Floor of an indoor robot's drive base; 500 a year. Datum: plan centre, x rearward, y right, mm.
- Four casters, M5, 42 square about (±200, ±149), carry up to 579 N.
- Hood: inside 537 × 357, front corners R18.5; M4 screws at x −140/0/140, y ±166.
- Wheels 165 × 45 at (−10, ±130) slide vertically through the floor, with 48-wide clamps from |y| 58 outward; leads rise at |y| 39–47.
- Upright guide posts: 10 spigots at (−55/35, ±76).
- M4: guards (−115/95, ±110/±148); battery (−178/−72, ±25); driver (83/153, ±70); scanner (−235/−195, ±63); camera (−222, ±22.5).
- M3: speaker, 42 square about (208, 0), sounding downward; sensor (−25/5, 0).
- M5 shelf legs: (216, −37/67). Drain pipe, 12: (175, −72).
- Charging block: back at x 259, 100 wide, pushed inward by the dock; terminals behind it at y ±19.

Almost everything bolts to this part, so I want one flat plate that takes threads itself. Five millimetres of S235 gives an M5 caster bolt six turns and needs no nuts. The outline is laser-cut; threads and post holes follow in one jig, and the post holes are reamed to 10 mm so that both posts of a wheel keep their spacing.

The plate is 535.4 × 355.4 mm, 0.8 mm clear of the hood all round. Each wheel gets a T-shaped opening: 173 mm long for the tyre, then 52 mm wide for the clamp, running in to 32 mm from the centre line so that the leads can rise. A 64 mm web stays between the two openings.

At the rear, a notch clears the charging terminals. A 24 mm tongue in its middle stops 0.6 mm behind the block and backs it when the dock pushes. Seven 6.5 mm holes let the sound out, and an 18 mm hole passes the drain pipe with 3 mm to spare all round.

The part in CadQuery (millimetres):

```python
"""Floor plate."""

from math import cos, radians, sin
import cadquery as cq

BASE_L = 540
BASE_W = 360
SKIN = 1.5
END, SIDE = BASE_L / 2, BASE_W / 2
INNER_END, INNER_SIDE = END - SKIN, SIDE - SKIN
NOSE_R = 20
BLOCK = (9.5, 100, 70)
RAIL_SCREW_X = (-140, 0, 140)
RAIL_SCREW_Y = 166
RAIL_HOLE = 5.5
CLEARANCE = {3: 3.4, 4: 4.5, 5: 5.5, 6: 6.6}
FLOOR_T, FLOOR_GAP, TONGUE_W = 5, 0.8, 24
WHEEL_X, WHEEL_Y, WHEEL_D, WHEEL_W = -10, 130, 165, 45
GUARD_SCREWS = [(x, -y) for x in (-105, 105) for y in (110, 148)]
CASTER_X = 200
CASTER_Y = 149
CASTER_HOLES = 42
CASTERS = {"front left": (-CASTER_X, -CASTER_Y, -50), "front right": (-CASTER_X, CASTER_Y, -20), "rear left": (CASTER_X, -CASTER_Y, 158), "rear right": (CASTER_X, CASTER_Y, 170)}  # x, y, way it trails
LIDAR_X = -215
LIDAR_HOLES = 40
STAND_FOOT_Y = 63
CAMERA_X = -237
CAMERA_HOLES = 45
CAMERA_FOOT = 15
BATTERY_X = -125
STRAP_W = 80
STRAP_FOOT_X = 53
DRIVER_X = 118
DRIVER_HOLES = (70, 140)
SPEAKER_X, SPEAKER_HOLES, IMU_HOLES = 208, 42, 30
POWER_AT = (176, 15)
POST_X = 45
POST_Y = 76
POST_PILOT = 10
CARRIER_W = 36
STEM_W = 44
FLATS_Z = POST_Y + CARRIER_W / 2 - WHEEL_Y
ATOM_X = 33
OVERFLOW_AT = (142, -72)
PIPE_D = 12


def corners(size, x=0, y=0):
    a, b = size if isinstance(size, tuple) else (size, size)
    return [(x + i * a / 2, y + j * b / 2) for i in (-1, 1) for j in (-1, 1)]


def circle_of(radius, count, start=0):
    return [(radius * cos(radians(start + 360 * k / count)), radius * sin(radians(start + 360 * k / count))) for k in range(count)]


POSTS = corners((2 * POST_X, 2 * POST_Y), WHEEL_X)
CASTER_BOLTS = [p for x, y, _ in CASTERS.values() for p in corners(CASTER_HOLES, x, y)]
GUARD_BOLTS = [(WHEEL_X + side * x, side * y) for side in (1, -1) for x, y in GUARD_SCREWS]
RAIL_SCREWS = [(x, y) for y in (-RAIL_SCREW_Y, RAIL_SCREW_Y) for x in RAIL_SCREW_X]
STAND_SCREWS = corners((LIDAR_HOLES, 2 * STAND_FOOT_Y), LIDAR_X)
CAMERA_FOOT_SCREWS = [(CAMERA_X + CAMERA_FOOT, y * CAMERA_HOLES / 2) for y in (-1, 1)]
STRAP_SCREWS = corners((2 * STRAP_FOOT_X, STRAP_W - 30), BATTERY_X)
DRIVER_SCREWS = corners(DRIVER_HOLES, DRIVER_X)
SMALL_SCREWS = [*corners(SPEAKER_HOLES, SPEAKER_X), *[(WHEEL_X + x * IMU_HOLES / 2, 0) for x in (-1, 1)]]
OVERFLOW = (ATOM_X + OVERFLOW_AT[0], OVERFLOW_AT[1])
SHELF_LEGS = [(POWER_AT[0] + 40, POWER_AT[1] + y) for y in (-52, 52)]

CENTRE = [(0, 0)]

x, y = INNER_END - FLOOR_GAP, INNER_SIDE - FLOOR_GAP
notch_x, notch_y = INNER_END - BLOCK[0] - 12, BLOCK[1] / 2 + 4
tip, tongue = INNER_END - BLOCK[0] - 0.6, TONGUE_W / 2  # backs the contact block against the dock's push
notch = [(x, -notch_y), (notch_x, -notch_y), (notch_x, -tongue), (tip, -tongue)]
well, stem = WHEEL_D / 2 + 4, STEM_W / 2 + 4
inner, outer = WHEEL_Y + FLATS_Z + 2, WHEEL_Y + WHEEL_W / 2 + 6


def upright_at(*places):
    """Picks the upright edges at these x."""
    return lambda e: e.BoundingBox().zlen > FLOOR_T / 2 and any(abs(e.Center().x - u) < 0.1 for u in places)


plate = (
    cq.Workplane("XY")
    .polyline([(-x, -y), (x, -y), *notch, *[(u, -v) for u, v in notch[::-1]], (x, y), (-x, y)])
    .close()
    .extrude(FLOOR_T)
)
plate = plate.edges().filter(upright_at(tip)).fillet(2)
plate = plate.edges().filter(upright_at(notch_x, x)).fillet(3)
plate = plate.edges().filter(upright_at(-x)).fillet(NOSE_R)

opening = (
    cq.Workplane("XY", origin=(WHEEL_X, 0, 0))
    .polyline([(-well, -outer), (well, -outer), (well, -inner), (stem, -inner), (stem, -32), (-stem, -32), (-stem, -inner), (-well, -inner)])
    .close()
    .extrude(FLOOR_T)
    .edges("|Z")
    .fillet(4)
)
plate = plate.cut(opening).cut(opening.rotate((WHEEL_X, 0, 0), (WHEEL_X, 0, 1), 180))

result = (
    plate.faces(">Z")
    .workplane(origin=(0, 0, 0))
    .pushPoints(POSTS)
    .hole(POST_PILOT)
    .pushPoints(SHELF_LEGS)
    .hole(CLEARANCE[5])
    .pushPoints([OVERFLOW])
    .hole(PIPE_D + 6)
    .pushPoints(RAIL_SCREWS)
    .hole(RAIL_HOLE)
    .pushPoints([(SPEAKER_X + u, v) for u, v in CENTRE + circle_of(13, 6)])
    .hole(6.5)
    .pushPoints(CASTER_BOLTS)
    .hole(5)
    .pushPoints(GUARD_BOLTS + STAND_SCREWS + CAMERA_FOOT_SCREWS + STRAP_SCREWS + DRIVER_SCREWS)
    .hole(4)
    .pushPoints(SMALL_SCREWS)
    .hole(3)
)
```
